On the right end of a toy's walking shaft sits a crank that drives two links and takes its torque from a clutch. 100,000 a year.

Lengths count outward from the midplane; angles from the shaft's flat, anticlockwise as seen from the toy's left. The 3 mm steel shaft ends at 14.3 mm; its flat, 1 mm from the axis, starts at 8 mm. A 7.15 mm bore in the gearbox wall carries the crank, from 12.5 to 15.4 mm.

The hind link, bored 7.75 mm, runs at 16.1 to 18.4 mm with a throw of 2 mm at 245°. The front link, bored 4.75 mm, runs at 18.6 to 20.8 mm with 1.6 mm at 251°; it goes on last and must stay on.

A sprung clutch dog and a cam slide along the crank inside the gearbox, almost to the midplane, on a 7 mm diameter. Their keys, 2 mm wide at 180° and 2.8 mm at 0°, reach in to 2.55 mm from the axis. Torque is up to 91 N mm, and each link pulls up to 24 N.

One acetal moulding does the work of crank, bearing journal and splined sleeve, and slides easily on wall, links and keys.

The socket is 2.95 mm with a matching flat, pressed 6 mm onto the shaft, so the flat sets the angle. Round it, the 7 mm journal turns in the gearbox wall and runs on as a sleeve to 0.5 mm from the midplane. Two grooves, 0.15 mm wider than the keys, let dog and cam slide; as the widths differ, they fit one way only.

The hind link has to pass over the front link's pin. So it runs on a 7.6 mm eccentric, and the 4.6 mm pin stands on top, its centre only 0.44 mm from the eccentric's. At 24 N, 1.2 mm above the eccentric, the drilled pin bends with 24 × 1.2 / 9.3 = 3 MPa.

A 1.84 mm pilot hole in the pin takes a washer-head screw that keeps the front link on. It ends 1 mm short of the shaft's socket.

The part in CadQuery (millimetres):

```python
"""Walk crank right. Z = 0 is the midplane and X points to the shaft's flat. It is drawn with Z outward and mirrored at the end, so the finished part runs outward along -Z."""

import math
import cadquery as cq

BOSS_DRAFT = 0.6
PILOT_D = 1.84
SHOULDER = (-29, 66)
FRONT_LEVER_ANGLE = 105
MODULE = 0.5
WHEEL_TEETH = 35
SHAFT_Z = 73
SIT_AT, WALK_AT = (0, SHAFT_Z), (-MODULE * (WHEEL_TEETH - 0.5), SHAFT_Z)
PRESS = 0.05  # of acetal on steel; its bores are formed on ground pins to 0.02
CASE_BOSS = 12.5
SHAFT_D, SHAFT_HALF, SHAFT_FLAT, SOCKET_LONG, JOURNAL = 3, 14.3, 1, 6, 7  # round, with a flat at each end that times its crank
SPLINES, SPLINE_ROOT = (2, 2.8), 2.5  # two unequal grooves along each right crank's sleeve, so that dog and cam go on in one way only
CAM_TURN = 180
WALK_THROW, ECCENTRIC_THROW, SIT_THROW, LEVER, ROCKER_ARM, ROCKER_LEAN = 1.6, 2, 2.2, 12.5, 8.2, 66
CRANK_PIN = 4.6
ECCENTRIC = 7.6
CRANK_Z = 15.6
ROCKER_Z = (18.6, 20.8)
PLAY = 0.15


def polar(r, degrees, about=(0, 0)):
    return about[0] + r * math.cos(math.radians(degrees)), about[1] + r * math.sin(math.radians(degrees))


def heading(a, b):
    return math.degrees(math.atan2(b[1] - a[1], b[0] - a[0]))


def widening(long, draft=BOSS_DRAFT):
    return long * math.tan(math.radians(draft))


JOURNAL_END = CASE_BOSS + 0.1
SOCKET_MOUTH, PIN_TOP = SHAFT_HALF - SOCKET_LONG, ROCKER_Z[1] + 0.15
LINK_SCREW_LONG, SLEEVE_END = 5, 0.5  # a right crank's sleeve ends so far short of the middle, so that a gate on its end stays clear of the clutch wheel
FRONT_PIN = polar(LEVER, FRONT_LEVER_ANGLE, SHOULDER)
ROCKER_AT = polar(SIT_THROW, 0, SIT_AT)
ROCKER_FOOT = polar(-ROCKER_ARM, ROCKER_LEAN, ROCKER_AT)
CRANK_ANGLE, ECCENTRIC_ANGLE = heading(WALK_AT, FRONT_PIN) - 90, heading(WALK_AT, ROCKER_FOOT) + 90  # square to their links: the legs stand at mid stroke

# Its pin swings the front leg, and its eccentric the hind leg the other way.
boss_at = polar(-ECCENTRIC_THROW, ECCENTRIC_ANGLE)
pin_at = polar(-WALK_THROW, CRANK_ANGLE)
boss_top = ROCKER_Z[0] - 0.1

# journal and drafted sleeve, with a chamfered tip
tip = 0.3
neck_r = JOURNAL / 2 - widening(JOURNAL_END - SLEEVE_END - tip)
body = (
    cq.Workplane("XZ")
    .polyline([
        (0, CRANK_Z),
        (JOURNAL / 2, CRANK_Z),
        (JOURNAL / 2, JOURNAL_END),
        (neck_r, SLEEVE_END + tip),
        (neck_r - tip, SLEEVE_END),
        (0, SLEEVE_END),
    ])
    .close()
    .revolve(360, (0, 0, 0), (0, 1, 0))
)

# eccentric at the inner links' level, and the pin for the outer link
eccentric = cq.Workplane("XY", origin=(*boss_at, CRANK_Z)).circle(ECCENTRIC / 2).extrude(boss_top - CRANK_Z)
pin = (
    cq.Workplane("XY", origin=(*pin_at, boss_top))
    .circle(CRANK_PIN / 2)
    .extrude(PIN_TOP - boss_top)
    .faces(">Z")
    .chamfer(0.3)
)
body = body.union(eccentric).union(pin)

# socket, pressed onto the shaft's flat up to its floor
flat = SHAFT_FLAT - PRESS / 2
socket = (
    cq.Workplane("XY", origin=(0, 0, SOCKET_MOUTH))
    .circle((SHAFT_D - PRESS) / 2)
    .extrude(SOCKET_LONG)
    .cut(cq.Workplane("XY").box(SHAFT_D - flat, 2 * SHAFT_D, CRANK_Z, centered=(False, True, False)).translate((flat, 0, 0)))
)

# drafted bore of the sleeve, with a lead into the socket
lead_r, bore_r = SHAFT_FLAT - 0.05, (SHAFT_D + 0.05) / 2
bore = (
    cq.Workplane("XZ")
    .polyline([
        (0, SOCKET_MOUTH + 0.55),
        (lead_r, SOCKET_MOUTH + 0.55),
        (lead_r + 0.55, SOCKET_MOUTH),
        (bore_r, SOCKET_MOUTH),
        (bore_r + widening(SOCKET_MOUTH), 0),
        (0, 0),
    ])
    .close()
    .revolve(360, (0, 0, 0), (0, 1, 0))
)
body = body.cut(socket).cut(bore)

# grooves of the sleeve, that widen by the draft toward its end
root, rim = SPLINE_ROOT + 0.05, JOURNAL / 2 + 0.5
groove_long = JOURNAL_END + 0.2
grow = widening(groove_long)
for side, wide in zip((1, -1), SPLINES):
    groove = (
        cq.Workplane("XY", origin=(side * (root + rim) / 2, 0, 0))
        .rect(rim - root + 2 * grow, wide + PLAY + 2 * grow)
        .workplane(offset=groove_long)
        .rect(rim - root, wide + PLAY)
        .loft(ruled=True)
    )
    body = body.cut(groove.rotate((0, 0, 0), (0, 0, 1), CAM_TURN))

# the hole for a tapping screw that keeps the outer link on
pilot_long = LINK_SCREW_LONG + 0.6
pilot = cq.Solid.makeCone(
    PILOT_D / 2,
    PILOT_D / 2 - widening(pilot_long, 0.55),
    pilot_long,
    cq.Vector(*pin_at, PIN_TOP),
    cq.Vector(0, 0, -1),
)
body = body.cut(cq.Workplane(obj=pilot))

result = body.mirror("XY")
```
